This is the main case of a hollow robot joint actuator. Distances run rearward from its front end; angles start at the top and run clockwise, seen from the front.

- Arm: bore 111 H7 behind the mounting face, eight M6 bolts on a 127 mm circle from 0°. The case must come out of this close bore.
- Front: a 110.54 x 3.5 mm plate seats tightly at 9 mm. A gear brim and bearing ring, both 110.98 mm, fill the 5.5 mm ahead of it.
- Their fasteners lie on a 102 mm circle: twelve M4 from 0°, M3 at 105° and 285°, 4 mm dowels at 15° and 195°.
- Motor core: 84.94 x 23 mm, entered from behind, front end at 14.5 mm. It must shed heat.
- Rear wall: 93.96 mm spigot, 8 mm long, seating at 69 mm; eight M3 from 0° and a 3 mm dowel at 22.5°, on 102 mm.
- Load: 157 N m, and 2,000 N across the axis 36 mm ahead.
- 800 a year.

The case must centre a gear, a motor and a rear wall on one axis and lead heat to the arm. I turn it from thick-walled 6061-T6 tube, which wastes less than solid bar.

The front recess is 111 mm, as wide as the barrel outside. A short flange would leave no wall there, so the 140 mm flange is 15 mm deep: it surrounds the 9 mm recess and leaves 6 mm behind it. The tight plate's seat is a 110.5 mm step, which it reaches without touching the gear's seat.

An 82 mm bore gives the motor a shoulder. Its seat is 85 mm, leaving 0.03 mm a side for adhesive. Behind it the bore opens to 94 mm, so the core passes freely. The 8.5 mm rear wall still holds M3 threads with at least 2.5 mm of metal beside them.

Two M6 threads in the flange push the case out of the arm.

The model, in CadQuery:

```python
"""Housing. Mounting flange and motor barrel, with a recess for the gear and a seat for the stator.

The model's front end is z = 0, z runs rearward and x points to the top.
Stations (..._AT, ..._END) count from 28 mm ahead of that front end.
"""

import math
import cadquery as cq

EDGE, LEAD = 0.3, 0.5  # broken edge, lead-in chamfer
PITCH = {2: 0.4, 2.5: 0.45, 3: 0.5, 4: 0.7, 6: 1.0}
CLEAR = {2: 2.4, 2.5: 2.9, 3: 3.4, 4: 4.5, 6: 6.6}
DRILL_POINT = 140
BODY_D = 111  # front recess and barrel outside; the barrel is the pilot for the arm's H7 bore
FLANGE_D, FLANGE_L, FLANGE_EDGE = 140, 15, 0.7
FLANGE_AT = 28
BARREL_END = 97


def spaced(count, first=0):
    """Angles evenly spaced round the axis."""
    return [first + 360 * k / count for k in range(count)]


MOUNT_PCD, MOUNT_ANGLES, JACK_ANGLES = 127, spaced(8), spaced(2, 112.5)
RING_PCD = 102
SILVER_ANGLES = spaced(12)
BRIM_PIN_ANGLES, ADAPTER_ANGLES = spaced(2, 15), spaced(2, 105)
PARTITION_ANGLES, CARRIER_ANGLES, REAR_PIN_ANGLES = spaced(4), spaced(4, 45), [22.5]
REAR_PIN_DEPTH = 6  # in the housing: half the pin
BRIM_AT = 30.5
BRIM_L = 3
STATOR_D = 85
STACK = 23
MOTOR_AT = 42.5
HUB_AT = MOTOR_AT + STACK
ADAPTER_END = 37
ADAPTER_D, ADAPTER_LEAD_L = BODY_D - 0.5, 0.7  # its seat is a step under the gear's, which it passes without touching
STATOR_STOP_D, BARREL_BORE = 82, 94


def polar(radius, angle):
    return radius * math.cos(math.radians(angle)), radius * math.sin(math.radians(angle))


def outline(corners):
    """The (radius, z) points of a half section given as (diameter, z) or (diameter, z, chamfer) corners."""
    points = [(c[0] / 2, c[1]) for c in corners]
    out = []
    for k, (corner, p) in enumerate(zip(corners, points)):
        if len(corner) == 2:
            out.append(p)
            continue
        for q in (points[k - 1], points[(k + 1) % len(points)]):
            share = corner[2] / math.dist(p, q)
            out.append((p[0] + (q[0] - p[0]) * share, p[1] + (q[1] - p[1]) * share))
    return out


def turned(corners):
    """The half section revolved round the z axis."""
    return cq.Workplane("XZ").polyline(outline(corners)).close().revolve(360, (0, 0, 0), (0, 1, 0))


def cutters(corners, circle, angles, z, way):
    """Like cutters on a pitch circle, from the face at z. way: +1 drilled rearward, -1 forward."""
    cutter = turned([(d, z + way * s) for d, s in corners]).val()
    spots = [polar(circle / 2, a) for a in angles]
    return cq.Workplane("XY").pushPoints(spots).eachpoint(lambda loc: cutter.moved(loc))


def through(d, circle, angles, depth, mouth, far_mouth):
    """Through holes from the front, with a 90 degree chamfer at each end."""
    corners = [
        (0, 0), (mouth, 0), (d, (mouth - d) / 2),
        (d, depth - (far_mouth - d) / 2), (far_mouth, depth), (0, depth)]
    return cutters(corners, circle, angles, 0, 1)


def blind(d, drill_d, runout, circle, angles, z, way, depth, mouth):
    """Blind holes whose drill runs deeper, to give room for the tap's or reamer's lead."""
    drill_depth = depth + runout
    point = drill_d / 2 / math.tan(math.radians(DRILL_POINT / 2))
    corners = [
        (0, 0), (mouth, 0), (d, (mouth - d) / 2), (d, depth),
        (drill_d, depth), (drill_d, drill_depth), (0, drill_depth + point)]
    return cutters(corners, circle, angles, z, way)


def tapped(size, circle, angles, z, way, depth):
    mouth = size + (0.6 if size > 3 else 0.2)
    return blind(size, size - PITCH[size], 1.6 * PITCH[size], circle, angles, z, way, depth, mouth)


def reamed(d, circle, angles, z, way, depth):
    return blind(d, d - 0.2, 0.8, circle, angles, z, way, depth, d + 2 * EDGE)


HOUSING_L = BARREL_END - FLANGE_AT
HOUSING_FLOOR = ADAPTER_END - FLANGE_AT
HOUSING = [
    (BODY_D, FLANGE_AT, EDGE), (FLANGE_D, FLANGE_AT, FLANGE_EDGE), (FLANGE_D, FLANGE_AT + FLANGE_L, FLANGE_EDGE), (BODY_D, FLANGE_AT + FLANGE_L),
    (BODY_D, BARREL_END, EDGE), (BARREL_BORE, BARREL_END, LEAD), (BARREL_BORE, HUB_AT + 1), (STATOR_D, HUB_AT + 1, LEAD), (STATOR_D, MOTOR_AT),
    (STATOR_STOP_D, MOTOR_AT), (STATOR_STOP_D, ADAPTER_END, EDGE), (ADAPTER_D, ADAPTER_END), (ADAPTER_D, BRIM_AT + BRIM_L + ADAPTER_LEAD_L),
    (BODY_D, BRIM_AT + BRIM_L)]

result = (
    turned(HOUSING)
    .translate((0, 0, -FLANGE_AT))
    .cut(through(CLEAR[6], MOUNT_PCD, MOUNT_ANGLES, FLANGE_L, mouth=7, far_mouth=CLEAR[6] + 2 * EDGE))  # ISO 273 medium, for M6 bolts
    .cut(through(6, MOUNT_PCD, JACK_ANGLES, FLANGE_L, mouth=6.2, far_mouth=6 + 2 * EDGE))
    .cut(tapped(4, RING_PCD, SILVER_ANGLES, HOUSING_FLOOR, 1, 8.5))
    .cut(tapped(3, RING_PCD, ADAPTER_ANGLES, HOUSING_FLOOR, 1, 7.5))
    .cut(reamed(4, RING_PCD, BRIM_PIN_ANGLES, HOUSING_FLOOR, 1, 5))
    .cut(tapped(3, RING_PCD, PARTITION_ANGLES + CARRIER_ANGLES, HOUSING_L, -1, 9.5))
    .cut(reamed(3, RING_PCD, REAR_PIN_ANGLES, HOUSING_L, -1, REAR_PIN_DEPTH))
)
```
